Forty of these are needed a year, one for each wire embedding machine. The part holds the compressed-air gear on an upright steel tube, 100 mm wide and 566 mm long, which has two M6 threads on its centre line, 220 mm above and below the datum at mid-length.

The gear is an air service unit (60 x 170 mm, 0.6 kg) centred 100 mm below the datum, and two vacuum ejectors (24 x 100 mm, 0.2 kg each) centred 130 mm above it, 40 mm to either side. Each unit has a 2 mm thick ear at both ends, with an M4 hole 10 mm beyond the case, and is fixed with M4 x 6 screws. The tube must not be drilled further. The place is indoors, with some moisture from the air line.

The ejectors' screws lie over the tube, which may not be drilled, so the plate has to supply the threads and keep the screw ends off the tube. An M4 x 6 screw through a 2 mm ear reaches 4 mm deep. In a 5 mm plate it stops 1 mm short of the tube.

The plate is 130 mm wide, so it reaches 13 mm past the ejector cases and overhangs the tube by 15 mm on each side. At 470 mm long it takes the two M6 screws 15 mm from its ends, clear of all ears. The units weigh only 1 kg together, so strength decides nothing.

It is laser-cut from S235 in one flat piece, tapped M4 in six places, and zinc plated against the moisture.

CAD program (FreeCAD, mm):

```python
"""Air plate."""

import FreeCAD as App
import Part
from FreeCAD import Vector

UP = Vector(0, 0, 1)


def both(size, middle=0):
    return (middle - size, middle + size)


def grid(xs, ys, zs):
    """Every point of the given x, y and z; each is one number or several."""
    xs, ys, zs = (v if isinstance(v, (list, tuple)) else [v] for v in (xs, ys, zs))
    return [(x, y, z) for x in xs for y in ys for z in zs]


CLEARANCE = {3: 3.4, 4: 4.5, 5: 5.5, 6: 6.6, 8: 9, 10: 11, 12: 13.5}
AIR_PLATE_T = 5
EAR = 10
AIR_PLATE = (130, 470)
AIR_PLATE_SCREWS = both(220)
AIR_UNIT, AIR_UNIT_AT = (60, 170, 60), [(0, -100, 0)]
EJECTOR, EJECTOR_AT = (24, 100, 60), grid(both(40), 130, 0)


def drilled(shape, d, depth, normal, points):
    """Holes into the face that looks along normal."""
    return shape.cut([Part.makeCylinder(d / 2, depth, Vector(*p) - normal * depth, normal) for p in points])


def ear_holes(case, places):
    return [(x, y + d, z) for x, y, z in places for d in both(case[1] / 2 + EAR)]


plate = Part.makeBox(*AIR_PLATE, AIR_PLATE_T, Vector(-AIR_PLATE[0] / 2, -AIR_PLATE[1] / 2, -AIR_PLATE_T))
plate = drilled(plate, CLEARANCE[6], AIR_PLATE_T, UP, grid(0, AIR_PLATE_SCREWS, 0))
plate = drilled(plate, 4, AIR_PLATE_T, UP, ear_holes(AIR_UNIT, AIR_UNIT_AT) + ear_holes(EJECTOR, EJECTOR_AT))

result = plate
Part.show(result)
```
